- Throws a trap's exit hatch open when its catch lets go.
- Datum: middle of the hinge axis. A 3 mm pin runs along it.
- Room for the coil: 13 mm along the pin, between knuckles, and a 6 mm high gap between the hatch and frame sheets.
- One leg goes up under a bridge on the hatch, heights 8 to 20 mm; the other goes down under a bridge on the frame, 6.5 to 11.3 mm below the axis. Both lie 1.3 mm inward of the axis, the hatch's 4.7 mm right of the datum and the frame's 2.2 mm left.
- The hatch weighs about 75 g, with its centre 38 mm above the hinge. It must open on ground that leans it back 15°, and still be pushed at 104°.
- It may stay wound for months, in the wet.
- 30,000 a year.

Leaning back 15°, the hatch needs 0.74 N × 38 mm × sin 15° = 7 N mm to start. The spring gives about 35 N mm when the hatch is shut, so dirt in the hinge won't hold it.

It is 0.7 mm stainless 301 wire, coiled on a spring machine; a coating could wear off where the coil rubs the pin. About 9.2 turns at 4.4 mm mean diameter give 0.29 N mm per degree. Wound up 120° when shut, it keeps 16° at full opening. Bending stress when shut is about 1,030 MPa before the correction for curvature.

The coil is 5.1 mm outside, inside the 6 mm gap, and 3.7 mm inside, free on the pin. It takes 7.6 mm of the length. Straight legs slip under the bridges, and shutting the hatch winds the coil tighter.

The part in FreeCAD (millimetres):

```python
"""Hatch spring, drawn wound up, as it sits with the hatch shut.

Free, as it is coiled, its hatch leg stands 120 degrees further toward open.
The origin is on the hinge axis at the hatch's leg, 4.7 mm right of the datum;
x points inward, y up and z right along the pin.
"""

from math import acos, atan2, cos, degrees, hypot, radians, sin, tan

import FreeCAD as App
import Part
from FreeCAD import Vector

PIN_BORE = 3.3
HATCH_COIL = (0.7, 2.2, -0.75, 9)
HATCH_LEGS = (19, -11.5)
HATCH_KNEE = 5.5


def spun(x, y, angle):
    a = radians(angle)
    return x * cos(a) - y * sin(a), x * sin(a) + y * cos(a)


def coil(size, lead, tail):
    """Angles at which a spring's first leg enters its coil and its last leaves, and the coil's height."""
    _, radius, pitch, turns = size
    start = degrees(atan2(lead[1], lead[0]) + acos(radius / hypot(*lead)))
    end = degrees(atan2(tail[1], tail[0]) - acos(radius / hypot(*tail)))
    wrap = 360 * turns + (end - start + 180) % 360 - 180
    return start, wrap, pitch * wrap / 360


LEG_IN = (PIN_BORE - HATCH_COIL[0]) / 2
HATCH_COIL_H = coil(HATCH_COIL, (LEG_IN, HATCH_KNEE), (LEG_IN, -HATCH_KNEE))[2]
HATCH_SPRING = [(LEG_IN, HATCH_LEGS[0], 0), (LEG_IN, HATCH_KNEE, 0)], [(LEG_IN, -HATCH_KNEE, HATCH_COIL_H), (LEG_IN, HATCH_LEGS[1], HATCH_COIL_H)]


def wire_section(centre, normal, d):
    return Part.Wire(Part.Circle(centre, normal, d / 2).toShape())


def bent_wire(corners, d, radius):
    begin, knee, end = [Vector(*c) for c in corners]
    back = (begin - knee).normalize()
    ahead = (end - knee).normalize()
    half = back.getAngle(ahead) / 2
    setback = radius / tan(half)
    arc_start = knee + back * setback
    arc_end = knee + ahead * setback
    arc_mid = knee + (back + ahead).normalize() * (radius / sin(half) - radius)
    path = Part.Wire([
        Part.LineSegment(begin, arc_start).toShape(),
        Part.Arc(arc_start, arc_mid, arc_end).toShape(),
        Part.LineSegment(arc_end, end).toShape(),
    ])
    return path.makePipeShell([wire_section(begin, knee - begin, d)], True, False)


size = HATCH_COIL
legs = HATCH_SPRING

(d, radius, pitch, _), (lead, tail) = size, legs
start, wrap, height = coil(size, lead[-1][:2], tail[0][:2])
first, last = (*spun(radius, 0, start), 0), (*spun(radius, 0, start + wrap), height)

# left-handed, turned over to run down from the first leg
turns = Part.makeHelix(abs(pitch), abs(height), radius, 0, True)
turns.rotate(Vector(0, 0, 0), Vector(1, 0, 0), 180)
turns.rotate(Vector(0, 0, 0), Vector(0, 0, 1), start)

section = wire_section(Vector(*first), Vector(*spun(0, 1, start), 0), d)
spring = turns.makePipeShell([section], True, True)
spring = spring.fuse(bent_wire([*lead, first], d, 2 * d))
spring = spring.fuse(bent_wire([last, *tail], d, 2 * d))

result = spring.removeSplitter()
Part.show(result)
```
